- Carries one motor and its speed controller on a six-rotor drone. 3,000 a year, and one kind must fit all six places.
- x runs outward from the hub centre. The root starts at x = 28 and is clamped between flat plates out to 125.
- Root screws: M4 at x = 116, 88, 62 and 40. The one at 88 sits 6 mm off the axis, to the left on some arms and to the right on others. Four of the six places also have M3 screws at x = 107, 7.5 mm either side.
- Motor axis at x = 410: four M4 on a 30 mm circle, base 40 mm across. A 9 mm washer and screw head stand out below it.
- Rotor bell 49 mm across, to be guarded when the drone is handled.
- Controller 26 mm wide, centred at x = 293, tied down.
- Load: 68 N up and 1.6 N m about the motor axis. Crashes happen; spares must be cheap.

Cheap spares decide it: one flat piece, routed from 10 mm phenolic laminate, with no inserts. It is 27 mm wide, so the controller lies flat on it and ties go straight round.

At the plates' edge the moment is 68 × 285 = 19.4 N m, and the full section sees 43 MPa. The drilled root sees 47 MPa, still under half of what the sheet bears. It is limber, though: at 7 GPa the end rises 33 mm at full pull. That is the cost of this sheet, and an arm cut from it must not be flown; one for flight is cut to the same outline from carbon and epoxy.

The hole at x = 88 is drilled on both sides of the axis, and every arm has the two M3 holes, so one arm fits anywhere.

At the motor the bar widens to 46 mm round the 40 mm base. An 11 mm opening clears the washer and screw. Beyond the motor it runs on as an open loop to 44 mm past the axis, well outside the bell's 24.5 mm, so with the propeller off the loop meets a wall first.

The part in FreeCAD (millimetres):

```python
"""Arm."""

import math

import FreeCAD as App
import Part
from FreeCAD import Vector

WHEELBASE = 820
MOTOR_R = WHEELBASE / 2
ARM_T = 10
M3_CLEAR = 3.4
M4_CLEAR = 4.5
ROUTER_R = 1.2  # default radius in outline(); no corner of the arm uses it
ARM_W = 27
ARM_START = 28
ARM_PAD = [(-38, ARM_W / 2, 20), (-22, 23, 12), (14, 23, 12), (44, 11, 5)]  # along from the motor axis, across, radius
GUARD_WINDOW = [(23, 12), (37.5, 6)]
GUARD_R = 2.5
SHAFT_OPENING = 11
ROOT_SCREWS = [(116, 0), (88, 6), (62, 0), (40, 0)]  # along, across; the arm is drilled for either side, so one fits all six places
ROOT_POST_R, ROOT_POST_GAP = 107, 15
MOTOR_PCD = 30


def turned(x, y, angle):
    c, s = math.cos(math.radians(angle)), math.sin(math.radians(angle))
    return x * c - y * s, x * s + y * c


def outline(points, radius=ROUTER_R):
    """A polygon with round corners; a point's third number is its own radius."""
    if sum(a[0] * b[1] - b[0] * a[1] for a, b in zip(points, [*points[1:], points[0]])) < 0:
        points = points[::-1]
    radii = [p[2] if len(p) > 2 else radius for p in points]
    corners = [Vector(p[0], p[1], 0) for p in points]
    arcs = []
    for i, (corner, r) in enumerate(zip(corners, radii)):
        back = (corners[i - 1] - corner).normalize()
        ahead = (corners[(i + 1) % len(corners)] - corner).normalize()
        half = back.getAngle(ahead) / 2
        inward = (back + ahead).normalize()
        length = r / math.tan(half)
        arcs.append((corner + back * length, corner + inward * (r / math.sin(half) - r), corner + ahead * length))
    edges = []
    for arc, following in zip(arcs, [*arcs[1:], arcs[0]]):
        edges.append(Part.Arc(*arc).toShape())
        edges.append(Part.LineSegment(arc[2], following[0]).toShape())
    return Part.Face(Part.Wire(edges))


def hole(x, y, radius):
    return Part.makeCylinder(radius, ARM_T + 2, Vector(x, y, -1))


MOTOR_HOLES = [turned(MOTOR_PCD / 2, 0, 45 + 90 * i) for i in range(4)]

edge = [(ARM_START, ARM_W / 2, 3), *[(MOTOR_R + u, v, r) for u, v, r in ARM_PAD]]
window = [(MOTOR_R + u, v) for u, v in GUARD_WINDOW]

arm = outline([*edge, *[(x, -y, r) for x, y, r in reversed(edge)]]).extrude(Vector(0, 0, ARM_T))
opening = outline([*window, *[(x, -y) for x, y in reversed(window)]], GUARD_R)
opening.translate(Vector(0, 0, -1))
arm = arm.cut(opening.extrude(Vector(0, 0, ARM_T + 2)))

holes = [hole(MOTOR_R, 0, SHAFT_OPENING / 2)]
holes += [hole(MOTOR_R + x, y, M4_CLEAR / 2) for x, y in MOTOR_HOLES]
holes += [hole(x, y, M4_CLEAR / 2) for x, y in dict.fromkeys((r, side * across) for r, across in ROOT_SCREWS for side in (1, -1))]
holes += [hole(ROOT_POST_R, y, M3_CLEAR / 2) for y in (ROOT_POST_GAP / 2, -ROOT_POST_GAP / 2)]

result = arm.cut(holes)
Part.show(result)
```
